We need the upright wall beside the chain channel of a pipe-crawling cutter's welded frame, 100 a year. X is from mid-length, Z from the axle seats.

It stands on a floor at Z 10 and ends at Z 198. At one end a folded sheet's inner face rises at X -302, then slopes at 45 degrees to X -181 at the top (bend radius 4). At the other, a plate's face rises at X 297 and slopes to X 174 (bend radius 10).

Two pins turn in it: 32 mm at X -10, Z 102, with 20 kN and 28 kN in overload, and 22 mm at X -102, Z 173, with 13 kN. Both must line up with the opposite wall.

A 36 mm shaft sleeve passes through and is lowered in from above. It swings about the first pin at 111.4 mm radius, from X 97, Z 133 to 20 degrees lower and 4 higher. When slack, it should rest on this wall. Keep weight down.

The wall carries two pins and lets a shaft swing, so it is a flat piece with everything in its outline: 8 mm S235, laser cut.

At 28 kN the large pin presses its hole with 28,000 / (32 x 8) = 109 MPa, which S235 bears. Both pin holes are finished in the welded frame, in line with the opposite wall.

The sleeve's axis stays between X 94.6 and 101.4. A notch from X 75 to 123 clears its 18 mm radius on both sides and is open at the top, so the shaft can be lowered in. Its floor is at Z 76.4, 18.1 mm under the lowest axis, and so becomes the rest for a slack yoke.

That leaves 66 mm of plate under the notch, and I keep it whole because the notch already takes most of the wall's height there. Weight comes out at the other end, by windows of 105 x 60 and 80 x 93 mm with 15 mm corners. The two knees are rounded to 12 mm to clear the neighbours' bends.

CAD program (CadQuery, mm):

```python
"""Rear inner plate. The drive shaft swings in its notch, and rests on the notch's floor when the chain is slack.

It is drawn lying flat: Y here is the height from the axle seats, the brief's Z, and Z here is the plate's thickness.
"""

import math
import cadquery as cq

FRAME_L, FRAME_H, SLOPE_RUN, SLOPE = 610, 198, 120, 45
END_X = FRAME_L / 2
TOP_X, SHOULDER_Z = END_X - SLOPE_RUN, FRAME_H - SLOPE_RUN
PLATE_T, FLOOR_T, SEAT_DEPTH = 8, 12, 2
FLOOR_Z = FLOOR_T - SEAT_DEPTH
SHROUD_T = 3
VALVE_PLATE_T = 8
VALVE_PLATE_BEND_R = 10
INNER_WINDOWS, INNER_WINDOW_R = [(-255, -150, 32, 92), (-130, -50, 32, 125)], 15
PIVOT_X = -10
PIVOT_Z = 102
DRIVE_AT = (107, 31)
LEVER = 72
SLACK = 20
TRUNNION_AT = (-LEVER * math.sin(math.radians(SLACK / 2)), LEVER * math.cos(math.radians(SLACK / 2)))
RUNNING_HOLE = 22
PIVOT_BORE = 32
ANCHOR_AT = (-92, TRUNNION_AT[1])
SPACER_D = 36
SHAFT_NOTCH_W = 48


def window(x0, x1, y0, y1, radius):
    return (
        cq.Workplane("XY")
        .center((x0 + x1) / 2, (y0 + y1) / 2)
        .rect(x1 - x0, y1 - y0)
        .extrude(PLATE_T)
        .edges("|Z")
        .fillet(radius)
    )


PIVOT_HOLES = {(PIVOT_X, PIVOT_Z): PIVOT_BORE, (PIVOT_X + ANCHOR_AT[0], PIVOT_Z + ANCHOR_AT[1]): RUNNING_HOLE}


def inner_plate():
    """An inner plate: it stands on a floor, between the shroud and the valve plate."""
    ends = [[(way * (END_X - t), FLOOR_Z), (way * (END_X - t), SHOULDER_Z - t * math.tan(math.radians(SLOPE / 2))), (way * (TOP_X - t * math.sqrt(2)), FRAME_H)]
            for way, t in ((1, VALVE_PLATE_T), (-1, SHROUD_T))]
    plate = (
        cq.Workplane("XY")
        .polyline(ends[0] + ends[1][::-1])
        .close()
        .extrude(PLATE_T)
        .edges("|Z and (not <Y) and (not >Y)")
        .fillet(VALVE_PLATE_BEND_R + 2)
    )
    for opening in INNER_WINDOWS:
        plate = plate.cut(window(*opening, INNER_WINDOW_R))
    for centre, d in PIVOT_HOLES.items():
        plate = plate.cut(cq.Workplane("XY").moveTo(*centre).circle(d / 2).extrude(PLATE_T))
    return plate


slack = math.radians(SLACK)
low_x = PIVOT_X + DRIVE_AT[0] * math.cos(slack) + DRIVE_AT[1] * math.sin(slack)
low_y = PIVOT_Z - DRIVE_AT[0] * math.sin(slack) + DRIVE_AT[1] * math.cos(slack)
middle = (low_x + PIVOT_X + DRIVE_AT[0]) / 2

result = inner_plate().cut(
    window(middle - SHAFT_NOTCH_W / 2, middle + SHAFT_NOTCH_W / 2, low_y - SPACER_D / 2 - 0.1, 2 * FRAME_H, 12)
)
```
